- Carries the steered drive wheel of a pallet truck on its welded deck, and holds the steering gears at their centre distance. Datum: steering axis and deck top; angles from the truck's right.
- Deck: 10 mm thick, 250 mm hole; twelve M8 threads on a 284 mm circle from 15°, and 8.1 mm dowel holes on that circle at 0° and 210°. Flat only within 0.3 mm.
- Slewing bearing on top: outer ring 225.95 mm, twelve M8 screws on a 208 mm circle from 15°. Its inner ring, 170 across, turns with a 154 mm neck that passes down through.
- Three pillars, 29.95 mm, at radius 188 and 63°, 109° and 145°, each with an M8 screw from above. They carry the pinions; the gears have 0.24 mm of backlash.
- Wheel load 6.5 kN upward; braking 3.3 kN at the floor, 322 mm below.
- The mill takes 600 × 500 mm. 100 a year.

The deck is a weldment and cannot hold gear centres, so the fits lie in this loose plate. It is laser cut from 12 mm S355. The bearing's seat and the three pillar seats are then milled 2 mm deep in one set-up, and their holes are drilled from them. At 312 mm across, with a lobe out to radius 212 for the pillars, it fits the mill.

The 180 mm bore clears the turning ring by 5 mm all round. The deck's screws pass through 9 mm holes, so they do not fight the two dowels, which are pressed into this plate and slip into the deck.

Braking adds a moment of 1.1 kN m to the wheel load. Taken as a plain strip between the two screw circles, the plate sees about 73 MPa at the seat's edge, where 10 mm is left. Zinc protects it; the seats are masked, to keep their size.

The part in build123d (millimetres):

```python
"""Drive plate. About the steering axis. It carries the seats of the slewing bearing and the pillars, so that no fit of the steering lies in the weldment; two dowels keep the steering's zero."""

from math import cos, radians, sin
from build123d import *

ON, UNDER = (Align.CENTER, Align.CENTER, Align.MIN), (Align.CENTER, Align.CENTER, Align.MAX)
CLEARANCE = {3: 3.4, 4: 4.5, 5: 5.5, 6: 6.6, 8: 9, 10: 11, 12: 13.5}
DECK_Z, PLATE = 312, 10
DECK_TOP = DECK_Z + PLATE
DRIVE_T = 12
DRIVE_BORE = 180
DRIVE_PCD = 284
DRIVE_D = 312
DRIVE_LOBE = 212
SEAT_DEPTH = 2
DRIVE_TOP = DECK_TOP + DRIVE_T
SEAT_Z = DRIVE_TOP - SEAT_DEPTH  # the drive plate's milled seats for the slewing bearing and the pillars
DOWEL_FIT = 7.96
DOWEL_ANGLES = (0, 210)
STEER_Y = 300
SLEW_OD = 226
SLEW_OUTER_PCD = 208
SLEW_BOLTS = 12
PILLAR_ANGLES = (63, 109, 145)
PILLAR_R = 188
PILLAR_D = 30


def polar(radius, angle, z=0):
    return (radius * cos(radians(angle)), radius * sin(radians(angle)), z)


def circle_of(pcd, count, z=0, start=0):
    return [Pos(polar(pcd / 2, start + k * 360 / count, z)) for k in range(count)]


def within(seat, places):
    return [seat * p for p in places]


STEER = Pos(0, STEER_Y, 0)
DRIVE_SCREWS = within(STEER, circle_of(DRIVE_PCD, SLEW_BOLTS, DRIVE_TOP, 15))
DOWELS = [STEER * Pos(polar(DRIVE_PCD / 2, a, DRIVE_TOP)) for a in DOWEL_ANGLES]
SLEW_SCREWS = within(STEER, circle_of(SLEW_OUTER_PCD, SLEW_BOLTS, SEAT_Z + 22, 15))
PILLARS = [STEER * Pos(polar(PILLAR_R, a, SEAT_Z)) for a in PILLAR_ANGLES]


def drill(places, d, depth):
    with Locations(*places):
        Cylinder(d / 2, depth, align=UNDER, mode=Mode.SUBTRACT)


def rod(places, d, length):
    with Locations(*places):
        Cylinder(d / 2, length, align=ON)


def outline(points, plane=Plane.XY, r=0):
    """A closed outline; r rounds every corner."""
    area = sum(a[0] * b[1] - b[0] * a[1] for a, b in zip(points, points[1:] + points[:1]))
    with BuildSketch(plane) as sketch:
        Polygon(*(points if area > 0 else points[::-1]), align=None)
        if r:
            fillet(sketch.vertices(), r)
    return sketch.sketch


def oblong(xs, ys, plane=Plane.XY, r=0):
    return outline([(xs[0], ys[0]), (xs[1], ys[0]), (xs[1], ys[1]), (xs[0], ys[1])], plane, r)


top = lambda places: [Pos(p.position.X, p.position.Y - STEER_Y, DRIVE_T) for p in places]
start, end = PILLAR_ANGLES[0] - 9, PILLAR_ANGLES[-1] + 9
with BuildPart() as part:
    rod([Pos()], DRIVE_D, DRIVE_T)
    revolve(oblong((DRIVE_PCD / 2, DRIVE_LOBE), (0, DRIVE_T), Plane.XZ).rotate(Axis.Z, start), Axis.Z, end - start)
    fillet([e for e in part.edges().filter_by(Axis.Z) if e.center().Y > 1], 12)
    drill(top([STEER]), DRIVE_BORE, DRIVE_T)
    drill(top([STEER]), SLEW_OD, SEAT_DEPTH)
    drill(top(PILLARS), PILLAR_D, SEAT_DEPTH)
    drill(top(SLEW_SCREWS + PILLARS), 8, DRIVE_T)
    drill(top(DRIVE_SCREWS), CLEARANCE[8], DRIVE_T)
    drill(top(DOWELS), DOWEL_FIT, DRIVE_T)

result = part.part
```
